This gear takes the traction motor's torque down to a bevel pinion's shaft in a driverless truck, at 4:1. Its datum is the end face of the shaft bearing's inner ring, z up. That ring is 34 mm across, and the bearing's fixed outer ring, 34.2 mm inside, ends flush with it. The shaft is 22 mm in diameter and ends at z 30.5, with an M8 thread in its end and a 6 mm keyway. The driving pinion has 20 teeth of module 1.5, stands 75 mm away and spans z 20 to 42. The housing floor lies at z 18, with a 44 mm hole round the shaft, and the lid at z 44. A washer of 28 × 3 and a bolt head 5.3 high must fit under that lid. Torque is 20 N m continuous and 60 N m at peak, at 750 rpm, in fluid grease. The yearly need is 300.

The ratio and the centre distance fix 80 teeth of module 1.5. A face of 20, from z 21 to 41, lies within the pinion's 22, so small height errors cost no contact, and it leaves 3 to floor and lid.

At 60 N m the tooth force is 60 / 0.06 = 1,000 N. With a form factor of 0.43 the root sees about 1,000 / (20 × 1.5 × 0.43) = 78 MPa. Wear matters more than strength, so the teeth are hobbed in 42CrMo4 and induction hardened.

A hub of 36 runs down through the floor to the bearing's inner ring and sets the height without a separate spacer. Its lowest 2 mm are turned down to 32, so that it touches the inner ring alone. At 36 its end would also lap 0.9 over the fixed outer ring all round, and the bolt would clamp it against both. The bore is broached for the key. A recess of 34, 10 deep, takes washer and bolt head below the top face. Its seat lies 0.5 above the shaft's end, so the bolt clamps the wheel and not the shaft.

The model, in FreeCAD:

```python
"""Spur wheel. On the bevel pinion's shaft; its hub bears on the bearing's inner ring, whose end face, the brief's z = 0, lies at z = 236 here"""

import math
import FreeCAD as App
import Part
from FreeCAD import Vector

CASE_TOP = 236
SPUR_MODULE, SPUR_TEETH, SPUR_Z = 1.5, (20, 80), (257, 277)
SPUR_BORE, SPUR_SEAT_Z = 22, 267
BACKLASH = 0.15


def cos(degrees):
    return math.cos(math.radians(degrees))


def gear_section(module, teeth, z):
    """Involute teeth of 20 degrees, 2.25 modules deep; a gap lies on +x."""
    pitch = module * teeth / 2
    base, root, tip = pitch * cos(20), pitch - 1.25 * module, pitch + module

    def involute(r):
        angle = math.acos(min(base / r, 1))
        return math.tan(angle) - angle

    def flank(r, tooth, side):
        half = (math.pi * module / 2 - BACKLASH) / (2 * pitch) + involute(pitch) - involute(r)
        angle = (tooth + 0.5) * 2 * math.pi / teeth + side * half
        return Vector(r * math.cos(angle), r * math.sin(angle), z)

    def flank_edge(radii, tooth, side):
        curve = Part.BSplineCurve()
        curve.interpolate([flank(r, tooth, side) for r in radii])
        return curve.toShape()

    start = max(base, root)
    radii = [start + (tip - start) * k / 4 for k in range(5)]
    edges = []
    for tooth in range(teeth):
        edges.append(flank_edge(radii, tooth, -1))
        edges.append(Part.Arc(flank(tip, tooth, -1), flank(tip, tooth, 0), flank(tip, tooth, 1)).toShape())
        edges.append(flank_edge(radii[::-1], tooth, 1))
        edges.append(Part.Arc(flank(root, tooth, 1), flank(root, tooth + 0.5, 0), flank(root, tooth + 1, -1)).toShape())
    return Part.Face(Part.Wire(edges))


def keyway(bore, width, depth):
    """DIN 6885 keyway in a hub, on +x."""
    return Part.makeBox(bore / 2 + depth, width, 800, Vector(0, -width / 2, -400))


low, high = SPUR_Z
wheel = gear_section(SPUR_MODULE, SPUR_TEETH[1], low).extrude(Vector(0, 0, high - low))
collar = Part.makeCylinder(16, 2, Vector(0, 0, CASE_TOP))  # touches the bearing's inner ring alone
hub = Part.makeCylinder(18, low - CASE_TOP - 2, Vector(0, 0, CASE_TOP + 2))
wheel = wheel.fuse(hub).fuse(collar).removeSplitter()

wheel = wheel.cut(Part.makeCylinder(SPUR_BORE / 2, 60, Vector(0, 0, high - 60)))
wheel = wheel.cut(Part.makeCylinder(17, high - SPUR_SEAT_Z, Vector(0, 0, SPUR_SEAT_Z)))
wheel = wheel.cut(keyway(SPUR_BORE, 6, 2.8))

result = wheel.removeSplitter()
Part.show(result)
```
